Two palm plates of a robot hand stand 35.8 mm apart. Along one open edge nothing holds them there, and a squeeze would bring them together. We need a piece that does, 100 a year.

Take the middle of the gap as origin, y across it and z along the edge. Each plate has two M2 clearance holes at z = ±5, and its screws reach 4.2 mm into the gap. The back plate, at y = +17.9, also has a 2 mm dowel at z = 0 that stands 2.2 mm proud. All of these lie on a line 2.5 mm inside the plates' edge, and nothing should stick out past that edge. Inward from that edge there is 5 mm free, and along it 20 mm. Expect a hard grip by hand, say 100 N.

This is a short post in compression, tapped at both ends. I mill it from 6061-T6 bar, 35.8 mm long between its faces, since that length sets the plates' distance.

The section is 5 × 15 mm. With the screws 2.5 mm from the plates' edge, a width of 5 puts them in the middle and brings the outer face flush with the edge. The 15 mm leaves 2.5 mm from each screw's centre to the end. At 100 N the stress is 100 / 75 = 1.3 MPa, so the screws set the section and not the load.

The M2 threads are 4.8 mm deep for screws that enter 4.2. The dowel hole is 2.02 mm, so the spacer slips on by hand, and 2.9 mm deep, so the pin never bottoms.

The model, in FreeCAD:

```python
"""Edge spacer."""

import math
import FreeCAD as App
import Part
from FreeCAD import Vector

LONG_LINK = 54
M2_D = 2
LEAD_IN = 0.3
REAM_ROOM = 0.7  # a blind reamed hole is so much deeper than what it holds
SHORT_THREAD = 4.8
TAIL = LONG_LINK / 2
DOWEL_SLIP = 2.02  # the spacer lifts off its dowel by hand
SEAT_NOSE = 8.8
PIN_LENGTH = 5
PLATE, PALM_FRONT, PALM_BACK = 2.8, -SEAT_NOSE, TAIL
SPACER_WIDE = 5
SPACER_HIGH = 15
SPACER_PITCH = 10
PIN_DEPTH = PIN_LENGTH - PLATE + REAM_ROOM
PALM_INSIDE = PALM_BACK - PALM_FRONT


def holes(centres, d, mouth, end, lead_in=0):
    """Holes from y = mouth to y = end, with a chamfer at the mouth."""
    inward = Vector(0, math.copysign(1, end - mouth), 0)
    tools = []
    for x, z in centres:
        start = Vector(x, mouth, z)
        tools.append(Part.makeCylinder(d / 2, abs(end - mouth), start, inward))
        if lead_in:
            tools.append(Part.makeCone(d / 2 + lead_in, d / 2, lead_in, start, inward))
    return tools


def tapped_ends(centres, ends, depth):
    """M2 holes in two opposite faces."""
    return (holes(centres, M2_D, ends[0], ends[0] + depth)
            + holes(centres, M2_D, ends[1], ends[1] - depth))


spacer = Part.makeBox(SPACER_WIDE, PALM_INSIDE, SPACER_HIGH,
                      Vector(-SPACER_WIDE / 2, -PALM_INSIDE / 2, -SPACER_HIGH / 2))
tools = tapped_ends([(0, side * SPACER_PITCH / 2) for side in (1, -1)],
                    (-PALM_INSIDE / 2, PALM_INSIDE / 2), SHORT_THREAD)
tools += holes([(0, 0)], DOWEL_SLIP, PALM_INSIDE / 2, PALM_INSIDE / 2 - PIN_DEPTH, LEAD_IN)

result = spacer.cut(tools).removeSplitter()
Part.show(result)
```
